- Job: hold a hand stapler's jaw open by pushing the magazine away from the lower arm.
- Datum: a 3.2 mm hole in the arm's floor; x back along the floor, z up from it.
- Floor: flat for 13 mm across. A raised pad starts 6.5 mm in front of the hole.
- Anvil: a plate 7 mm above the floor covers the hole and ends 6 mm behind it.
- Magazine: a flat steel underside. With the jaw open it passes x 51.5, z 20. It closes 5.7 mm at that point and slides a little.
- Force there: at least 10 N open, to carry the tool's own weight, and at most 24 N closed, or the magazine would move before the paper is clamped.
- Paper comes in over the anvil from the front and should get as far back as possible.
- Indoors, one cycle per staple; 100,000 a year.

There is little height under the anvil and a long reach behind it, which suits a leaf. I use hard spring strip, 0.7 mm thick and 12.6 mm wide, to lie within the flat floor. An 11 mm foot takes one 3 mm rivet and stays clear of the pad.

From the foot the leaf rises at 23° over 50 mm. Its rate is 3 × 206,000 × 0.36 / 50³ = 1.8 N/mm. The die bends it 7.5° further than it sits, which gives 6.5 mm of preload and 12 N with the jaw open. Closing adds 5.7 mm, for 22 N. Both lie within the limits.

The bend at the foot then sees 22 × 50 / 1.03, about 1,070 MPa, so this must be hard strip. The bends have a 5 mm inside radius. The tip turns down in a short toe, so a rounded crest slides on the magazine.

It is cut and bent in a progressive die, tumbled and blackened.

CAD program (OpenSCAD, mm):

```openscad
/*
Jaw spring, drawn as it sits with the jaw open, not as it leaves the die.

The origin is the hole, on the floor's upper face, with z up. Here x runs forward, so the leaf reaches toward -x.
The X and Z constants are measured from the tool's hinge pin, also with x forward.
*/

$fn = 96;

PLAY = 0.2;
RIVET_D = 3;
MAG_BOTTOM = -10;
ARM_T = 1.5;
KNEE_X = 91.5;
KNEE_Z = -25;
HEEL_SLOPE = 8;
JAW_SLOPE = 6;
// riveted under the anvil
LEAF_T = 0.7;
LEAF_W = 12.6;
LEAF_R = 5;
LEAF_RIVET_X = 136;
LEAF_FOOT = 5.5;
LEAF_TIP_X = 82;
LEAF_TOE = [3, 1];
JAW_ANGLE = 4;

eps = 0.01;

// an [x, z] point, turned about the y axis
function turned(p, angle) = [
    p.x * cos(angle) + p.y * sin(angle),
    p.y * cos(angle) - p.x * sin(angle)
];

function arm_floor(x) =
    KNEE_Z + abs(x - KNEE_X) * tan(x > KNEE_X ? JAW_SLOPE : HEEL_SLOPE);

// from the hinge pin's frame to the leaf's seat on the open arm
function on_seat(p) =
    turned(
        turned(p, -JAW_ANGLE) - [LEAF_RIVET_X, arm_floor(LEAF_RIVET_X)],
        JAW_SLOPE
    ) - [0, ARM_T];

function unit(v) = v / norm(v);

// One face of a bent strip: side is 1 for the left of the line, -1 for the right.
function strip_face(line, thickness, radius, side) =
    let (
        last = len(line) - 1,
        normals = [
            for (i = [0 : last - 1])
                let (d = unit(line[i + 1] - line[i])) [-d.y, d.x]
        ]
    )
    [
        line[0] + side * thickness / 2 * normals[0],
        for (i = [1 : last - 1])
            let (
                m = normals[i - 1],
                n = normals[i],
                start = atan2(m.y, m.x),
                bend = atan2(cross(m, n), m * n),
                way = sign(bend),
                middle_r = radius + thickness / 2,
                centre = line[i] + way * middle_r * (m + n) / (1 + m * n),
                r = middle_r - side * way * thickness / 2,
                steps = ceil(abs(bend) / 360 * $fn)
            )
            for (k = [0 : steps])
                let (a = start + bend * k / steps)
                centre - way * r * [cos(a), sin(a)],
        line[last] + side * thickness / 2 * normals[last - 1]
    ];

// A strip that is bent along its middle line; the corners of its last end are rounded.
module strip(line, thickness, radius, width, corner = 1) {
    left = strip_face(line, thickness, radius, 1);
    right = strip_face(line, thickness, radius, -1);
    end = line[len(line) - 1];
    d = end - line[len(line) - 2];

    difference() {
        rotate([90, 0, 0])
            linear_extrude(width, center = true)
                polygon([
                    each left,
                    for (i = [len(right) - 1 : -1 : 0]) right[i]
                ]);

        translate([end.x, 0, end.y])
            rotate([0, -atan2(d.y, d.x), 0])
                for (side = [0, 1])
                    mirror([0, side, 0])
                        translate([-corner, width / 2 - corner, 0])
                            linear_extrude(thickness + 2 * eps, center = true)
                                difference() {
                                    square(corner + eps);
                                    circle(corner);
                                }
    }
}

module rivet_hole() {
    translate([0, 0, -eps])
        cylinder(d = RIVET_D + PLAY, h = LEAF_T + 2 * eps);
}

crest = on_seat([LEAF_TIP_X, MAG_BOTTOM]);
line = [
    [LEAF_FOOT, LEAF_T / 2],
    [-LEAF_FOOT, LEAF_T / 2],
    crest,
    crest - LEAF_TOE
];

difference() {
    strip(line, LEAF_T, LEAF_R, LEAF_W);
    rivet_hole();
}
```
